A press-on tyre with a steel band, 160 mm inside and 70 mm wide, has to be joined to a wheel gearbox that carries 4.5 kN and drives with up to 200 N·m. The gearbox's output flange is 80 mm across, with a 40 mm pilot 4 mm long and six M8 threads on a 63 mm circle; its face lies 5 mm outboard of the tyre's middle, and the 100 mm gearbox body starts 20.5 mm behind that face. Another motor stands 51 mm outboard of the tyre, and the wheel must come off sideways past the gearbox without touching it. The yearly number is 80.

Removal decides the shape. The mounting face sits 40 mm inside the inner rim edge, so the hub is clear of the flange and its 4 mm pilot after about 45 mm of travel, and 51 mm are free.

That makes a dished wheel: a 10 mm thick rim, 140 mm inside, which passes the 100 mm gearbox with 20 mm all round, and a 15 mm web bolted to the flange. On the outer side another 15 mm dish hides the M8 heads, which are 8 mm high.

At 200 N·m the six screws would share 6.3 kN, about 1.1 kN each, well within what their clamping holds by friction. The 40 mm bore centres the hub.

The rim is turned 0.08 mm over 160 mm for the pressed tyre. Turning C45 bar brings rim, bore and seat true in one chucking, and 80 a year don't justify a casting pattern.

CAD program (OpenSCAD, mm):

```openscad
// Wheel hub. z = 0 is the rim's outboard edge and z runs inboard, towards the gearbox; the tyre's middle is at z = 35.

$fn = 360;
eps = 0.01;

CLEAR_8 = 9;  // ISO 273, medium
WHEEL_W = 70;
RIM_D = 160;
// the gearbox's output flange
WHEEL_WEB = 15;
WHEEL_SEAT = 30;
WHEEL_PILOT = 40;
WHEEL_PCD = 63;

WHEEL_OUTSIDE = [
    [RIM_D / 2 - 0.5, 0],
    [RIM_D / 2 + 0.04, 2],
    [RIM_D / 2 + 0.04, WHEEL_W - 2],
    [RIM_D / 2 - 0.5, WHEEL_W]
];
CUP_WALL = RIM_D / 2 - 10;
WHEEL_CUP = [
    [CUP_WALL + 1, WHEEL_W],
    [CUP_WALL, WHEEL_W - 1],
    [CUP_WALL, WHEEL_SEAT + 4],
    [CUP_WALL - 4, WHEEL_SEAT],
    [WHEEL_PILOT / 2 + 1, WHEEL_SEAT],
    [WHEEL_PILOT / 2, WHEEL_SEAT - 1]
];
WHEEL_DISH = [
    [WHEEL_PILOT / 2, WHEEL_SEAT - WHEEL_WEB],
    [CUP_WALL - 4, WHEEL_SEAT - WHEEL_WEB],
    [CUP_WALL, WHEEL_SEAT - WHEEL_WEB - 4],
    [CUP_WALL, 1],
    [CUP_WALL + 1, 0]
];

module wheel_screws() {
    for (a = [0:60:300])
        rotate([0, 0, a])
            translate([WHEEL_PCD / 2, 0, WHEEL_SEAT - WHEEL_WEB - eps])
                cylinder(d = CLEAR_8, h = WHEEL_WEB + 2 * eps);
}

difference() {
    rotate_extrude()
        polygon(concat(WHEEL_OUTSIDE, WHEEL_CUP, WHEEL_DISH));
    wheel_screws();
}
```
